- Closes a servo motor's housing at the rear and locates rear bearing, brake and resolver on one axis. Datum: face on the housing, z = 0, plus into the motor; angles from +x, 90° up.
- Housing: bore 115 H7, 129 over its flats; M6 threads at (35.5, 56.5) and every 90°.
- Bearing 40 x 12, from z = -5 to 7, free to slide, with a wave spring 1.8 high behind it.
- Brake: face at z = 6.5 with a recess 50 H8 x 2.5; three M4 on an 84 circle at 30°, 150° and 270°; a 3 mm pin at 90° stands out 6.
- Resolver: body 52 across, ears at z = -13.7, two M4 on a 64 circle at 0° and 180°. Its 30 mm rotor must pass.
- Cover: rim at z = -9, bore 100 H8, four M4 on a 109 circle at 45°.
- Two 1 mm leads pass at radius 39, 118°.
- 126 N at the bearing, 21 N m from the brake; IP54.

Five neighbours share one axis here, so I want all their seats turned on one piece. A die casting in A380 brings the hub, bosses and ribs close to size.

The web is 4 mm thick, with six ribs of 3.5 mm on the motor side. The lobes are hollowed from the face that the housing covers. Each side has a spigot with an O-ring groove, one for the housing and one for the cover.

The bearing bore is 40.02, so the outer ring can slide under its wave spring. A groove in that bore takes an O-ring, which keeps the ring from creeping round. The hub's nose is 49.9 across and 2.2 high, so it centres the brake without touching the bottom of the recess.

The middle hole is 32 across and lets the resolver's rotor through, so the plate comes off with that rotor still on the shaft. At the lead hole the web is thinned to 1.5 for a standard grommet.

The model, in FreeCAD:

```python
"""Rear plate."""

import math
import FreeCAD as App
import Part
from FreeCAD import Vector

STOCK = 0.5  # left on castings where they are machined
DRAFT = 1  # outer walls of castings
CORE_DRAFT = 2  # their pockets, ribs and bosses
CAST_R, FLOOR_R = 1.2, 0.8
CORE_STOCK = 0.2  # left at the mouth of cored holes
LEAD_IN = 0.5
SPIGOT_PLAY = 0.03
CLEAR = {4: 4.5, 6: 6.6}
PITCH = {3: 0.5, 4: 0.7, 5: 0.8, 6: 1}
GLAND_W = 2.65
GLAND_DEPTH = 1.55
FLANGE_T = 14
WEB_T = 4
RIB_T = 3.5
BOSS_D = 10
POCKET_WALL = 2.5
SPIGOT_H, SPIGOT_WALL, GLAND_AT = 6.5, 4.5, 2.2
HOUSING_L, HOUSING_W, BODY_D = 174, 129, 124
LOBE_W, LOBE_BEVEL, LOBE_DROP = 83, 5.5, 1.8
TIE_AT = (35.5, 56.5)
HOUSING_X = -FLANGE_T
PLATE_X = HOUSING_X - HOUSING_L
PLATE_T = 9
COVER_X = PLATE_X - PLATE_T
COVER_PCD = 109
COVER_THREAD = 7.2
COVER_SEAT_D = 100
COVER_SEAT_H = 4.7
COVER_SEAT_WALL = 3.6
COVER_GLAND_AT = 0.8
WIRE_HOLE_D, WIRE_HOLE_R, WIRE_HOLE_ANGLE = 8, 39, 118  # way of the thermal pair
STATOR_D = 115
REAR_BEARING = (17, 40, 12)
REAR_BEARING_X = -181
WAVE_H = 1.8
WAVE_X = REAR_BEARING_X - REAR_BEARING[2] - WAVE_H
CREEP_RING_X, CREEP_GLAND_DEPTH = REAR_BEARING_X - REAR_BEARING[2] / 2, 1.7  # an O-ring keeps the floating outer ring from creeping round
BRAKE_X = -181.5
BRAKE_PILOT_D, BRAKE_PILOT_H, BRAKE_PILOT_PLAY = 50, 2.5, 0.1
BRAKE_PCD = 84
BRAKE_TURN = 30
PIN_L = 12
PIN_DEPTH = 6
PIN_HOLE_D = 4.5
RESOLVER_D = 52
RESOLVER_PILOT_H = 3
RESOLVER_PCD = 64
RESOLVER_THREAD = 8.1
RESOLVER_SEAT_X = COVER_X - COVER_SEAT_H
SLIP = 0.02
GROMMET_PANEL = 1.5
GROMMET_SEAT_D = 13


def polar(radius, angle):
    return radius * math.cos(math.radians(angle)), radius * math.sin(math.radians(angle))


def turned(point, angle):
    c, s = polar(1, angle)
    return point[0] * c - point[1] * s, point[0] * s + point[1] * c


def circle_of(diameter, count, start=0):
    return [polar(diameter / 2, start + 360 * k / count) for k in range(count)]


def lean(height, angle=CORE_DRAFT):
    return height * math.tan(math.radians(angle))


TIE_POINTS = [turned(TIE_AT, 90 * k) for k in range(4)]
COVER_POINTS = circle_of(COVER_PCD, 4, 45)
BRAKE_POINTS = circle_of(BRAKE_PCD, 3, BRAKE_TURN)
PIN_POINT = polar(BRAKE_PCD / 2, 90)
RESOLVER_POINTS = circle_of(RESOLVER_PCD, 2)
WIRE_POINT = polar(WIRE_HOLE_R, WIRE_HOLE_ANGLE)


def angle_of(x, y):
    return math.degrees(math.atan2(y, x))


def around(shape, count, start=0):
    """Copies of the shape, turned about the z axis."""
    return [shape.rotated(Vector(0, 0, 0), Vector(0, 0, 1), start + 360 * k / count) for k in range(count)]


def outline(parts, inset=0):
    """A closed wire through points (x, y) and arcs (x, y, radius, start, end). The inset moves the arcs inward."""
    runs = []
    for part in parts:
        if len(part) == 2:
            runs.append([Vector(part[0], part[1], 0)])
        else:
            x, y, radius, start, end = part
            radius += inset if end < start else -inset
            run = []
            for angle in (start, (start + end) / 2, end):
                dx, dy = polar(radius, angle)
                run.append(Vector(x + dx, y + dy, 0))
            runs.append(run)
    edges = []
    for k, run in enumerate(runs):
        if len(run) == 3:
            edges.append(Part.Arc(*run).toShape())
        following = runs[(k + 1) % len(runs)][0]
        if run[-1].distanceToPoint(following) > 1e-6:
            edges.append(Part.LineSegment(run[-1], following).toShape())
    return Part.Wire(edges)


def rounded(points):
    """The parts of an outline through the points; a third number rounds that corner."""
    parts = []
    for k, point in enumerate(points):
        if len(point) == 2:
            parts.append(point)
            continue
        x, y, radius = point
        before, after = points[k - 1], points[(k + 1) % len(points)]
        heading = angle_of(x - before[0], y - before[1])
        turn = (angle_of(after[0] - x, after[1] - y) - heading + 180) % 360 - 180
        side = math.copysign(90, turn)
        back = polar(radius * math.tan(math.radians(abs(turn) / 2)), heading)
        across = polar(radius, heading + side)
        parts.append((x - back[0] + across[0], y - back[1] + across[1], radius, heading - side, heading - side + turn))
    return parts


def turned_solid(points):
    """Half a section through the z axis, from (radius, z), revolved."""
    face = Part.Face(outline(rounded(points))).rotated(Vector(0, 0, 0), Vector(1, 0, 0), 90)
    return face.revolve(Vector(0, 0, 0), Vector(0, 0, 1), 360)


def tapered(plan, z, height, angle=CORE_DRAFT):
    """A drafted solid that starts at z. plan: gives the wire for an inset."""
    near = plan(0).translated(Vector(0, 0, z))
    far = plan(lean(abs(height), angle)).translated(Vector(0, 0, z + height))
    return Part.makeLoft([near, far], True, True)


def drill_depth(size, thread):
    return thread + 2 * PITCH[size]


def tapped(size, depth):
    """A blind tapped hole above z = 0, with the tap drill's run-out and point."""
    r, deep = (size - PITCH[size]) / 2, drill_depth(size, depth)
    return turned_solid([(0, 0), (size / 2, 0), (size / 2, depth), (r, depth), (r, deep), (0, deep + 0.6 * r)])


def core_pin(drill, depth):
    """The tapered pin, below z = 0, that cores a hole for this drill."""
    r = drill / 2 - CORE_STOCK
    return Part.makeCone(r, r - lean(depth), depth, Vector(0, 0, 0), Vector(0, 0, -1))


def pocket(plan, floor, depth):
    """A cored pocket that opens upward from its floor."""
    core = tapered(plan, floor, depth, -CORE_DRAFT)
    return core.makeFillet(FLOOR_R, [e for e in core.Edges if abs(e.CenterOfMass.z - floor) < 0.01])


def spigot(diameter, root, height, gland_at, way):
    """A turned spigot from its root to its end: O-ring groove and lead-in. way: along z, 1 or -1."""
    r = (diameter - SPIGOT_PLAY) / 2
    floor = diameter / 2 - GLAND_DEPTH
    steps = [(r, 0), (r, gland_at), (floor, gland_at), (floor, gland_at + GLAND_W), (r, gland_at + GLAND_W), (r, height - LEAD_IN), (r - LEAD_IN, height)]
    return [(radius, root + way * z) for radius, z in steps]


def frame_outline(inset):
    """Four bevelled lobes on the round body."""
    side, half = HOUSING_W / 2, LOBE_W / 2
    bevel = angle_of(LOBE_BEVEL, LOBE_DROP)
    tip_x, tip_y = side - LOBE_DROP - math.tan(math.radians((90 - bevel) / 2)), half - 1
    bevel_y = half - LOBE_BEVEL - inset * math.tan(math.radians(bevel / 2))
    # rounds of 1.5 between the lobes and the body
    root_y = half + 1.5
    root_x = math.sqrt((BODY_D / 2 + 1.5) ** 2 - root_y ** 2)
    root = angle_of(root_x, root_y)
    lobe = [
        (root_x, -root_y, 1.5, 180 - root, 90),
        (tip_x, -tip_y, 1, -90, -bevel),
        (side - inset, -bevel_y),
        (side - inset, bevel_y),
        (tip_x, tip_y, 1, bevel, 90),
        (root_x, root_y, 1.5, -90, root - 180),
        (0, 0, BODY_D / 2, root, 90 - root),
    ]
    parts = []
    for turn in (0, 90, 180, 270):
        for part in lobe:
            place = turned(part[:2], turn)
            if len(part) == 2:
                parts.append(place)
            else:
                parts.append((*place, part[2], part[3] + turn, part[4] + turn))
    return outline(parts, inset)


BRAKE_SEAT_Z = BRAKE_X - PLATE_X
NOSE_Z = BRAKE_SEAT_Z + BRAKE_PILOT_H - 0.3
WAVE_Z = WAVE_X - PLATE_X
RESOLVER_SEAT_Z = RESOLVER_SEAT_X - PLATE_X
RESOLVER_FLOOR_Z = RESOLVER_SEAT_Z + RESOLVER_PILOT_H
PLATE_HOLE_D = 32  # round the shaft
PLATE_SPIGOT = spigot(STATOR_D, 0, SPIGOT_H, GLAND_AT, 1)
PLATE_COVER_SEAT = spigot(COVER_SEAT_D, -PLATE_T, COVER_SEAT_H, COVER_GLAND_AT, -1)
NOSE_R = (BRAKE_PILOT_D - BRAKE_PILOT_PLAY) / 2
PLATE_NOSE = [(NOSE_R, BRAKE_SEAT_Z), (NOSE_R, NOSE_Z - LEAD_IN), (NOSE_R - LEAD_IN, NOSE_Z)]
PLATE_BEARING_BORE = [
    ((REAR_BEARING[1] + SLIP) / 2 + LEAD_IN, NOSE_Z), ((REAR_BEARING[1] + SLIP) / 2, NOSE_Z - LEAD_IN), ((REAR_BEARING[1] + SLIP) / 2, WAVE_Z),
    (PLATE_HOLE_D / 2, WAVE_Z), (PLATE_HOLE_D / 2, RESOLVER_FLOOR_Z),
]
CREEP_GLAND_D, CREEP_GLAND_Z = REAR_BEARING[1] + 2 * CREEP_GLAND_DEPTH, CREEP_RING_X - PLATE_X
PLATE_RESOLVER_BORE = [(RESOLVER_D / 2 + LEAD_IN, RESOLVER_SEAT_Z), (RESOLVER_D / 2, RESOLVER_SEAT_Z + LEAD_IN), (RESOLVER_D / 2, RESOLVER_FLOOR_Z)]


def lobe_pocket():
    """The hollow of one lobe, which the housing covers."""
    body, tie = STATOR_D / 2 + 1, CLEAR[6] / 2 + POCKET_WALL
    tie_x, tie_y = TIE_AT
    # centres of the corner rounds, all of radius 1
    x = (LOBE_W - 2 * POCKET_WALL - 1) / 2 - 1
    y = HOUSING_W / 2 - RIB_T - 1
    low_y = math.sqrt((body + 1) ** 2 - x ** 2)
    under_y = tie_y - math.sqrt((tie + 1) ** 2 - (x - tie_x) ** 2)
    beside_x = tie_x - math.sqrt((tie + 1) ** 2 - (y - tie_y) ** 2)
    low = angle_of(x, low_y)
    under = angle_of(x - tie_x, under_y - tie_y)
    beside = angle_of(beside_x - tie_x, y - tie_y)
    parts = [
        (x, low_y, 1, low + 180, 360),
        (x, under_y, 1, 0, under + 180),
        (tie_x, tie_y, tie, under, beside - 360),
        (beside_x, y, 1, beside - 180, 90),
        (-x, y, 1, 90, 180),
        (-x, low_y, 1, 180, 360 - low),
        (0, 0, body, 180 - low, low),
    ]
    return pocket(lambda inset: outline(parts, inset), WEB_T - PLATE_T, PLATE_T - WEB_T + STOCK)


def rear_plate_casting():
    """Plate with a spigot on each side, ribbed bearing hub and screw bosses, with stock on the turned faces."""
    back, web, top, end = -PLATE_T - STOCK, WEB_T - PLATE_T, SPIGOT_H + STOCK, RESOLVER_SEAT_Z - STOCK
    ring, lip, hub, seat_z = STATOR_D / 2, COVER_SEAT_D / 2, BRAKE_PILOT_D / 2 + STOCK, BRAKE_SEAT_Z + STOCK
    seat, hole, pilot = (d / 2 - STOCK for d in (REAR_BEARING[1], PLATE_HOLE_D, RESOLVER_D))
    collar = RESOLVER_D / 2 + POCKET_WALL
    ear, ear_tip = BOSS_D / 2 - 0.7, (RESOLVER_PCD + BOSS_D) / 2 - 0.7

    frame = tapered(frame_outline, STOCK, -PLATE_T - 2 * STOCK, DRAFT)
    frame = frame.cut(Part.makeCylinder(ring - 2, 4 * PLATE_T, Vector(0, 0, -2 * PLATE_T)))
    core = turned_solid([
        (seat + 0.2, NOSE_Z + STOCK), (hub - 0.2, NOSE_Z + STOCK),
        (hub + 0.3, web, CAST_R), (ring - SPIGOT_WALL - lean(top - web), web, CAST_R), (ring - SPIGOT_WALL, top),
        (ring + STOCK, top), (ring + STOCK + 0.3, STOCK), (ring, back), (lip + STOCK + 0.2, back, FLOOR_R), (lip + STOCK, end),
        (lip - COVER_SEAT_WALL + 0.3, end), (lip - COVER_SEAT_WALL, -PLATE_T, FLOOR_R), (collar + 0.3, -PLATE_T, FLOOR_R), (collar, end),
        (pilot + 0.1, end), (pilot - 0.2, RESOLVER_FLOOR_Z - STOCK, FLOOR_R), (hole - 0.3, RESOLVER_FLOOR_Z - STOCK), (hole, WAVE_Z + STOCK),
        (seat - 0.4, WAVE_Z + STOCK, FLOOR_R),
    ])

    inside = web - 1

    def rib(inset):
        near, far, half = hub - 2 + inset, ring - SPIGOT_WALL + 2 - inset, RIB_T / 2 - inset
        return outline([(near, -half), (far, -half), (far, half), (near, half)])

    added = around(tapered(rib, inside, PLATE_T), 6, BRAKE_TURN)
    for points, r, height in (
        ([*BRAKE_POINTS, PIN_POINT], BOSS_D / 2, seat_z - web + 1),
        (COVER_POINTS, BOSS_D / 2 - 1, STOCK - web + 2),
    ):
        for x, y in points:
            added.append(Part.makeCone(r, r - lean(height), height, Vector(x, y, inside)))
    for start, height, root in ((web - 1, RIB_T + 1, hub - 1.5), (1 - PLATE_T, end + PLATE_T - 1, collar - 1.5)):  # the resolver's bosses, on both sides of the web
        def boss(inset):
            r = ear - 1
            return outline([
                (root + inset, inset - ear), (ear_tip - r, -1, r, -90, 0),
                (ear_tip - r, 1, r, 0, 90), (root + inset, ear - inset),
            ], inset)

        added += around(tapered(boss, start, height), 2)
    casting = frame.fuse(core).multiFuse(added).removeSplitter()

    for hollow in around(lobe_pocket(), 4):
        casting = casting.cut(hollow)
    pin = core_pin(PIN_HOLE_D, PIN_L - PIN_DEPTH + 2)
    return casting.cut(pin.translated(Vector(*PIN_POINT, seat_z)))


clear = HOUSING_W
kept = [
    (clear, 0), *PLATE_SPIGOT, *PLATE_NOSE, *PLATE_BEARING_BORE,
    *PLATE_RESOLVER_BORE[::-1], *PLATE_COVER_SEAT[::-1], (clear, -PLATE_T),
]
plate = rear_plate_casting().common(turned_solid(kept))
plate = plate.cut(Part.makeCylinder(CREEP_GLAND_D / 2, GLAND_W, Vector(0, 0, CREEP_GLAND_Z - GLAND_W / 2)))
for points, d in ((TIE_POINTS, CLEAR[6]), (BRAKE_POINTS, CLEAR[4])):
    for x, y in points:
        plate = plate.cut(Part.makeCylinder(d / 2, 4 * PLATE_T, Vector(x, y, -2 * PLATE_T)))
for points, z, depth in ((COVER_POINTS, -PLATE_T, COVER_THREAD), (RESOLVER_POINTS, RESOLVER_SEAT_Z, RESOLVER_THREAD)):
    for x, y in points:
        plate = plate.cut(tapped(4, depth).translated(Vector(x, y, z)))
for d, depth in ((WIRE_HOLE_D, WEB_T + 1), (GROMMET_SEAT_D, WEB_T - GROMMET_PANEL)):
    plate = plate.cut(Part.makeCylinder(d / 2, depth, Vector(*WIRE_POINT, -PLATE_T)))

result = plate.removeSplitter()
Part.show(result)
```
